- Needed: 3,000 a year, inside the dry case of a bench pump.
- Job: hang a stepper motor under the deck and let the fitter tension its belt.
- Datum: x = 0 at the motor's mounting face, the belt's side negative; y = 0 at the motor's axis; z = 0 at the deck's underside.
- Motor: 42.3 mm square, 235 g, pilot 22 mm, four M3 holes on a 31 mm square. Its axis lies at z = -39.9 and must move 1.5 mm up and down.
- Deck screws: M4, from below, at x = -10 and -35.5, y = 10.
- Belt: runs up through a deck window 10 x 27 mm, centred at x = -18, y = -6.5, which must stay open.
- Load: the belt pulls the shaft up with as much as 60 N at x = -18.
- Room: the case's floor is at z = -70.6.

One bend does this job: a flange against the deck and a leg for the motor. I cut it from 1.5 mm mild steel by laser and zinc plate it, which is enough inside a dry case.

The flange points toward the belt, so the screws sit close to the line of pull. It is 42.5 mm long and repeats the deck's window. The leg drops 62.9 mm, past the motor's lower screws, and ends almost 8 mm above the floor. Both are 46 mm wide, a little more than the motor.

The belt's pull bends the leg by 60 x 18 = 1,080 N mm. At the bend the section is 46 x 1.5² / 6 = 17 mm³, so the stress is about 63 N/mm², low for this steel.

The pilot's hole and the four screw holes are upright slots with 3 mm of travel. The fitter draws the motor down and tightens the screws.

The part in FreeCAD (millimetres):

```python
"""Motor mount. x = 0 is the motor's face and z = 0 the deck's underside, as in the brief.
y = 0 is the case's rear panel, so the motor's axis lies at y = 33: add 33 to the brief's y."""

import math
import FreeCAD as App
import Part
from FreeCAD import Vector

DECK_Z = 79
SHEET = 1.2
M3_CLEAR = 3.4
M4_CLEAR = 4.5
BRACKET_T = 1.5
AXIS_Y = 54
SCREW_Y = -30.5
ROD_Z = 15.5
BUSH_FLANGE = 2
BEARING_T = 4
HOLDER_X = -55
RIB_X, RIB_T = -14.25, 4.5  # a rib in the holder on top of the deck; the lead screw's pulley is placed from it
HOLDER_BOSSES = [(x, y) for x in (-44.5, -19) for y in (-11, 11)]
BUSH_SEAT = RIB_T / 2 + 0.05
PULLEY_X = HOLDER_X + RIB_X - (BUSH_SEAT + BUSH_FLANGE + BEARING_T)
MOTOR_X = -64
MOTOR_Y = 33
MOTOR_HOLES = 31
MOTOR_PILOT = 22
BELT_PITCH = 2
BELT_TEETH = 79
MOTOR_TEETH = 15
SCREW_TEETH = 28
PULLEY_FACE = 9
BELT_WINDOW, BELT_WINDOW_AT = (10, 27), (PULLEY_X - PULLEY_FACE / 2, AXIS_Y + SCREW_Y + 3)
MOUNT_Y, MOUNT_L, TENSION = (MOTOR_Y - 23, MOTOR_Y + 23), 42.5, 3
PITCH_R = {n: n * BELT_PITCH / math.tau for n in (MOTOR_TEETH, SCREW_TEETH)}
BELT_RUNS = BELT_TEETH * BELT_PITCH - math.pi * sum(PITCH_R.values())
CENTRES = (BELT_RUNS + math.sqrt(BELT_RUNS**2 - 8 * (PITCH_R[SCREW_TEETH] - PITCH_R[MOTOR_TEETH]) ** 2)) / 4
BELT_LEAN = math.asin((MOTOR_Y - AXIS_Y - SCREW_Y) / CENTRES)
MOTOR_Z = DECK_Z + ROD_Z - CENTRES * math.cos(BELT_LEAN)
MOUNT_DROP = DECK_Z - SHEET - MOTOR_Z
MOUNT_H = MOUNT_DROP + 23
DECK_SCREWS = [(HOLDER_X + x, AXIS_Y + y) for x, y in HOLDER_BOSSES]
MOUNT_SCREWS = [(x, y) for x, y in DECK_SCREWS if y < AXIS_Y]


def angle_section(leg, other_leg):
    """Sheet bent square, its outer corner at the origin."""
    t, r = BRACKET_T, 2 * BRACKET_T
    outer_mid = -r + r * math.sqrt(0.5)
    inner_mid = -r + (r - t) * math.sqrt(0.5)
    outer_bend = Part.Arc(Vector(-r, 0, 0), Vector(outer_mid, 0, outer_mid), Vector(0, 0, -r))
    inner_bend = Part.Arc(Vector(-t, 0, -r), Vector(inner_mid, 0, inner_mid), Vector(-r, 0, -t))
    edges = [
        Part.LineSegment(Vector(-leg, 0, 0), Vector(-r, 0, 0)).toShape(),
        outer_bend.toShape(),
        Part.LineSegment(Vector(0, 0, -r), Vector(0, 0, -other_leg)).toShape(),
        Part.LineSegment(Vector(0, 0, -other_leg), Vector(-t, 0, -other_leg)).toShape(),
        Part.LineSegment(Vector(-t, 0, -other_leg), Vector(-t, 0, -r)).toShape(),
        inner_bend.toShape(),
        Part.LineSegment(Vector(-r, 0, -t), Vector(-leg, 0, -t)).toShape(),
        Part.LineSegment(Vector(-leg, 0, -t), Vector(-leg, 0, 0)).toShape(),
    ]
    return Part.Face(Part.Wire(edges))


def upright_slot(y, z, width):
    """A slot through the leg, TENSION between the centres of its ends."""
    x, r = -BRACKET_T, width / 2
    low, high = z - TENSION / 2, z + TENSION / 2
    edges = [
        Part.LineSegment(Vector(x, y - r, low), Vector(x, y - r, high)).toShape(),
        Part.Arc(Vector(x, y - r, high), Vector(x, y, high + r), Vector(x, y + r, high)).toShape(),
        Part.LineSegment(Vector(x, y + r, high), Vector(x, y + r, low)).toShape(),
        Part.Arc(Vector(x, y + r, low), Vector(x, y, low - r), Vector(x, y - r, low)).toShape(),
    ]
    return Part.Face(Part.Wire(edges)).extrude(Vector(BRACKET_T, 0, 0))


def mount_leg_cutouts():
    """Slots let the motor tension the belt."""
    cuts = [upright_slot(MOTOR_Y, -MOUNT_DROP, MOTOR_PILOT + 0.5)]
    for dy in (-MOTOR_HOLES / 2, MOTOR_HOLES / 2):
        for dz in (-MOTOR_HOLES / 2, MOTOR_HOLES / 2):
            cuts.append(upright_slot(MOTOR_Y + dy, -MOUNT_DROP + dz, M3_CLEAR))
    return cuts


def mount_flange_cutouts():
    width, length = BELT_WINDOW
    x, y = BELT_WINDOW_AT
    corner = Vector(x - MOTOR_X - width / 2, y - length / 2, -BRACKET_T)
    window = Part.makeBox(width, length, BRACKET_T, corner)
    upright = [e for e in window.Edges if e.BoundBox.ZLength > BRACKET_T / 2]
    cuts = [window.makeFillet(2, upright)]
    for x, y in MOUNT_SCREWS:
        cuts.append(Part.makeCylinder(M4_CLEAR / 2, BRACKET_T, Vector(x - MOTOR_X, y, -BRACKET_T)))
    return cuts


section = angle_section(MOUNT_L, MOUNT_H).translated(Vector(0, MOUNT_Y[0], 0))
mount = section.extrude(Vector(0, MOUNT_Y[1] - MOUNT_Y[0], 0))
for cutout in mount_leg_cutouts() + mount_flange_cutouts():
    mount = mount.cut(cutout)

result = mount
Part.show(result)
```
